- The first or last link of a folding chain needs an inner block. Air pouches at both ends push on it to open the hinges.
- Datum: middle of the clamping face, depth inward. Hinge axes are parallel, 18.5 mm to each side and 0.7 mm deep. Fabric needs 4.5 mm bare at each axis.
- Hub end: folds up to 60 degrees. The hub hinge is 16 mm from the ball's axis. The hub's side runs from 13.5 mm off that axis, 1.1 mm inside the hinge, to 10.5 mm, 9.5 mm inside.
- Three more chains fold in at the same time, at 90 degree steps round the ball's axis.
- Link end: folds up to 100 degrees against a block that mirrors this end.
- An empty pouch, 0.6 mm thick, stays in each fold.
- Cover plate: 32.5 × 30 mm. Two M2 screws, 13 mm apart across the middle, reach 7.4 mm deep into headed inserts 4 mm long, head 4.8 × 0.5 mm.
- 80 a year.

Two different folds shape the two ends. Toward the next link the face slopes 45 degrees, which leaves 1.1 mm between the blocks at 100 degrees. Toward the hub 20 degrees is enough, because the hub's own side leans away; at 60 degrees about 0.9 mm remains.

With all four chains folded in, the inner hub-end corners would cross the ball's diagonals: that edge comes to 11.9 mm from the axis but is 15 mm to each side. Both corners are therefore mitred to stay 0.5 mm off the diagonals.

The clamping face matches the plate at 32.5 × 30 mm, and the block is 8.4 mm deep. A screw reaching 7.4 mm engages 3.6 mm of the insert. The block is printed in PLA on its clamping face, so every slope leans inward and the insert seats open upward.

CAD program (build123d, mm):

```python
"""End block."""

import math
from build123d import *

PITCH = 37  # hinge to hinge
HUB_REACH = 16  # a hub's centre to its hinges
RANGES = ((-30, 60), (0, 100), (0, 100), (0, 100), (-30, 60))
FABRIC_Z = 1  # a bending strip turns about a line this far inside it
LINK_L = 32.5
LINK_W = 30
CORNER_R = 1
BED_CHAMFER = 0.3
BLOCK_T, BLOCK_LAND = 8.4, 0.6
SLOPE, HUB_SLOPE = 45, 20  # a block's end toward another link, and toward a hub; fully folded they leave about 1 for the empty pouch
MITRE_GAP = 0.5  # an end block's corners keep this far from the ball's diagonals when all four chains are folded in
SCREW_PITCH = 13
HOLE_D = 2.4
LEAD_IN = 0.3
INSERT_D = 3.2
SEAT_D, SEAT_DEPTH, INSERT_HOLE_DEPTH = 5, 0.6, 5.6
PLY = 0.3  # TPU-coated nylon
UP = (Align.CENTER, Align.CENTER, Align.MIN)
DOWN = (Align.CENTER, Align.CENTER, Align.MAX)


def tan(degrees):
    return math.tan(math.radians(degrees))


LINK_HOLES = [(0, side * SCREW_PITCH / 2) for side in (-1, 1)]
BLOCK_Z = FABRIC_Z - PLY


def insert_seat(thickness):
    """A screw's way through a block, with a lead-in at the clamping face and the insert's hole and seat in the inner one."""
    with BuildPart() as seat:
        Cylinder(HOLE_D / 2, thickness, align=DOWN)
        Cone(HOLE_D / 2, HOLE_D / 2 + LEAD_IN, LEAD_IN, align=DOWN)
        with Locations((0, 0, -thickness)):
            Cylinder(INSERT_D / 2, INSERT_HOLE_DEPTH, align=UP)
            Cylinder(SEAT_D / 2, SEAT_DEPTH, align=UP)
    return seat.part


def block(upper_slope, lower_slope):
    """The clamping face is z = 0. The pouches press on the sloped ends, which also stop the fold."""
    upper, lower = ((BLOCK_T - BLOCK_LAND) * tan(slope) for slope in (upper_slope, lower_slope))
    seat = insert_seat(BLOCK_T)
    with BuildPart() as part:
        with BuildSketch(Plane.XY.offset(-BLOCK_LAND)) as land:
            RectangleRounded(LINK_L, LINK_W, CORNER_R)
        with BuildSketch(Plane.XY.offset(-BLOCK_T)):
            with Locations(((upper - lower) / 2, 0)):
                RectangleRounded(LINK_L - upper - lower, LINK_W, CORNER_R)
        loft(ruled=True)
        extrude(land.sketch, amount=BLOCK_LAND)
        chamfer(part.faces().sort_by(Axis.Z)[-1].edges(), BED_CHAMFER)
        with Locations(*LINK_HOLES):
            add(seat, mode=Mode.SUBTRACT)
    return part.part


plain = block(HUB_SLOPE, SLOPE)
from_hub = (Pos(HUB_REACH, 0, 0) * Rot(0, RANGES[0][1], 0) * Pos(PITCH / 2, 0, BLOCK_Z)).inverse()
with BuildPart() as part:
    add(plain)
    for side in (-1, 1):
        split(bisect_by=Plane(from_hub * Rot(0, 0, 45 * side) * Pos(MITRE_GAP, 0, 0) * Rot(0, 90, 0)), keep=Keep.TOP)

result = part.part
```
